A breaker's truck may be unlocked from its panel only in the test position. A flat slide moves with each locking bolt, and I want a sprung pin that blocks the slide everywhere else.

Distances count back from the front face of the crossbar, which is 30 thick.

- The slide is 6 thick and runs 0.3 in front of that face. It has a 13 mm hole that runs out into a slot 7 wide and 20 long.
- The crossbar has a 6.2 hole for the pin, widened to 10 over the rear 20. A spring, 9 outside and 7.4 inside, sits there and pushes the pin backward with about 13 N.
- In the test position the truck's guide block stands 35 behind the datum and pushes the pin forward. When it leaves, the pin must move back by 8 and lock.

Allow 250 N sideways from someone pulling at a locked bolt. Two per breaker, 3,000 a year.

The pin needs a head that fills the slide's hole and a shank that passes its slot. So the head is 12 across and the shank 6.

The length under the head is 35 + 8 = 43. Pushed forward, the head stands 8 off the crossbar and clears the slide by 1.7, and the slide can move along the shank. Let go, the head comes to rest on the crossbar. It is 6 thick, so it engages nearly the slide's whole thickness without standing out in front.

A pull of 250 N acts about 3.2 from the crossbar's face. That bends the shank with 250 × 3.2 / 21 = 38 MPa, so ordinary free-cutting steel will do.

A groove 3 from the tip takes a retaining clip for the spring to push on. It lies behind the crossbar, away from the bending. The whole pin is turned in one go from bar and zinc-plated.

The model, in CadQuery:

```python
"""Lock pin. In test position the guide block pushes its tip, at z = 0, and its head stands clear of the lock slide."""

import cadquery as cq

E_CLIP = {5: (11, 0.7), 6: (12, 0.7), 8: (16, 1), 10: (20, 1.2), 12: (23, 1.3)}  # DIN 6799 by groove: outside, thickness
CROSSBAR_X = (283, 313)
SLIDE_T = 6
LOCK_PIN_D = 6
LOCK_PIN_HEAD = 12
LOCK_PIN_TRAVEL = 8
LOCK_PIN_CLIP = 3
GUIDE_X = (238, 278)


def groove(shaft_d, clip, start):
    """The ring that cuts a DIN 6799 groove into a shaft."""
    return (
        cq.Workplane("XY", origin=(0, 0, start))
        .circle(shaft_d / 2 + 1)
        .circle(clip / 2)
        .extrude(E_CLIP[clip][1] + 0.05)
    )


r, under = LOCK_PIN_D / 2, CROSSBAR_X[1] + LOCK_PIN_TRAVEL - GUIDE_X[1]
head = (
    cq.Workplane("XY", origin=(0, 0, under))
    .circle(LOCK_PIN_HEAD / 2)
    .extrude(SLIDE_T)
    .edges("<Z").fillet(0.5)
    .edges(">Z").fillet(1)
)
pin = (
    cq.Workplane("XY")
    .circle(r)
    .extrude(under)
    .edges("<Z").fillet(0.5)
    .cut(groove(LOCK_PIN_D, 5, LOCK_PIN_CLIP))
    .union(head)
)

result = pin
```
